To carry a 4 kg servo motor on a planetary gearbox, an electric cylinder needs an adapter, 400 a year, that holds up to 5 N m of motor torque in a splashed machine hall. The gearbox's rear face is the datum: it has a 43.96 mm pilot 3 mm long and M5 threads 13 mm deep on a 55 mm circle, 22.5 degrees either side of straight up and straight down. The motor's 102 mm square flange sits 34 mm behind, with a 94.96 mm pilot 3 mm long and four M8 screws at 45 degrees on a 115 mm circle, which enter 15 mm. Between them turns a 42 mm clamp ring, from 5.8 to 20 mm, whose M5 cap screw must be reached from one side, 13.5 mm behind the datum and 15 mm above the axis.

Motor and gearbox shafts share one clamp, so their pilots must be coaxial. The 44 mm and 95 mm bores are therefore cut in one set-up, in a block milled from 6061-T6 and anodised.

The block is 104 mm square, just over the motor's flange, with its corners cut off by 11 mm. A 6 mm floor bolts to the gearbox with M5 x 16 screws, which reach 10 mm in. Their heads lie inside a 72 mm room and clear the clamp ring by about 2 mm. The motor's M8 threads are 18 mm deep in the corners.

The side hole is 10.2 mm, enough for the clamp screw's 8.5 mm head. Its outer 14 mm are tapped M12 for a plug that keeps splashes out. The thread stops short of the room, so the plug seats where it runs out and can't drop onto the turning ring.

CAD program (FreeCAD, mm):

```python
"""Motor adapter. The gearbox's rear face is at z = 0, z points to the motor and y is up."""

import math
import FreeCAD as App
import Part
from FreeCAD import Vector

LEAD_IN, BREAK = 0.5, 0.4
DRILL_ANGLE = 140
CLEAR = {3: 3.4, 4: 4.5, 5: 5.5, 6: 6.6, 8: 9}
CORE = {5: 4.2, 6: 5, 8: 6.8, 10: 8.5, 12: 10.2}
NECK_PILOT_D = 44
NECK_PCD = 55
NECK_M = 5
NECK_HOLE_OFF = 22.5
ADAPTER_SIDE, ADAPTER_L, ADAPTER_CORNER, ADAPTER_BEVEL = 104, 34, 11, 2
ACCESS_M = 12
ACCESS_AT = 13.5
ACCESS_UP = 15
ACCESS_TAP = 14  # stops short of the room, so the plug seats where the thread runs out
ADAPTER_FLOOR, ADAPTER_ROOM_D, ADAPTER_PILOT_DEEP, MOTOR_TAP, MOTOR_DRILL = 6, 72, 4, 18, 23
MOTOR_PCD = 115
MOTOR_M = 8
MOTOR_PILOT_D = 95

ORIGIN, Y_AXIS, Z_AXIS = Vector(0, 0, 0), Vector(0, 1, 0), Vector(0, 0, 1)


def polar(r, angle):
    return r * math.cos(math.radians(angle)), r * math.sin(math.radians(angle))


def circle_of(pcd, count, first=0):
    return [polar(pcd / 2, first + 360 * k / count) for k in range(count)]


def chamfered_square(side, corner):
    a, b = side / 2, side / 2 - corner
    return [(a, -b), (a, b), (b, a), (-b, a), (-a, b), (-a, -b), (-b, -a), (b, -a)]


def turned(*outline):
    """A turned shape, from its (diameter, z) corners."""
    points = [Vector(d / 2, 0, z) for d, z in outline]
    return Part.Face(Part.makePolygon(points + points[:1])).revolve(ORIGIN, Z_AXIS, 360)


def room(*outline):
    """What a boring bar takes out, from the (diameter, z) corners of its wall."""
    return turned((0, outline[0][1]), *outline, (0, outline[-1][1]))


def bore(d, z0, z1, at=((0, 0),)):
    return [Part.makeCylinder(d / 2, z1 - z0, Vector(x, y, z0)) for x, y in at]


def drilled(d, depth, places):
    """Blind holes, down from each place, that end in the drill's point."""
    point = d / 2 / math.tan(math.radians(DRILL_ANGLE / 2))
    hole = turned((0, 0), (d, 0), (d, -depth), (0, -depth - point))
    return [hole.translated(place) for place in places]


def tapped(m, thread, depth, z, at):
    """Blind threads, down from the face at z."""
    return bore(m, z - thread, z, at) + drilled(CORE[m], depth, [Vector(x, y, z) for x, y in at])


def cross_hole(d, start, way, length):
    return Part.makeCylinder(d / 2, length, Vector(*start), Vector(*way))


NECK_HOLES = [polar(NECK_PCD / 2, a + NECK_HOLE_OFF * side) for a in (90, 270) for side in (-1, 1)]
MOTOR_HOLES = circle_of(MOTOR_PCD, 4, 45)
ADAPTER_CORNER_R = (ADAPTER_SIDE - ADAPTER_CORNER) / math.sqrt(2)

corners = [Vector(x, y, 0) for x, y in chamfered_square(ADAPTER_SIDE, ADAPTER_CORNER)]
adapter = Part.Face(Part.makePolygon(corners + corners[:1])).extrude(Vector(0, 0, ADAPTER_L))
adapter = adapter.makeChamfer(BREAK, [e for e in adapter.Edges if e.BoundBox.ZLength < 1])

# the bevel at the front of each corner
width = ADAPTER_BEVEL * math.sqrt(2)
bevel = Part.makeBox(width, ADAPTER_SIDE / 2, width, Vector(-width / 2, -ADAPTER_SIDE / 4, -width / 2))
bevel = bevel.rotated(ORIGIN, Y_AXIS, 45).translated(Vector(ADAPTER_CORNER_R, 0, 0))
adapter = adapter.cut([bevel.rotated(ORIGIN, Z_AXIS, 45 + 90 * k) for k in range(4)])

step = ADAPTER_L - ADAPTER_PILOT_DEEP
adapter = adapter.cut(room(
    (NECK_PILOT_D + 2 * LEAD_IN, 0), (NECK_PILOT_D, LEAD_IN), (NECK_PILOT_D, ADAPTER_FLOOR),
    (ADAPTER_ROOM_D, ADAPTER_FLOOR), (ADAPTER_ROOM_D, step),
    (MOTOR_PILOT_D, step), (MOTOR_PILOT_D, ADAPTER_L - LEAD_IN), (MOTOR_PILOT_D + 2 * LEAD_IN, ADAPTER_L)))
adapter = adapter.cut(bore(CLEAR[NECK_M], 0, ADAPTER_FLOOR, NECK_HOLES))
adapter = adapter.cut(tapped(MOTOR_M, MOTOR_TAP, MOTOR_DRILL, ADAPTER_L, MOTOR_HOLES))
adapter = adapter.cut(cross_hole(CORE[ACCESS_M], (0, ACCESS_UP, ACCESS_AT), (-1, 0, 0), ADAPTER_SIDE))
adapter = adapter.cut(cross_hole(ACCESS_M, (-ADAPTER_SIDE / 2, ACCESS_UP, ACCESS_AT), (1, 0, 0), ACCESS_TAP))

result = adapter.removeSplitter()
Part.show(result)
```
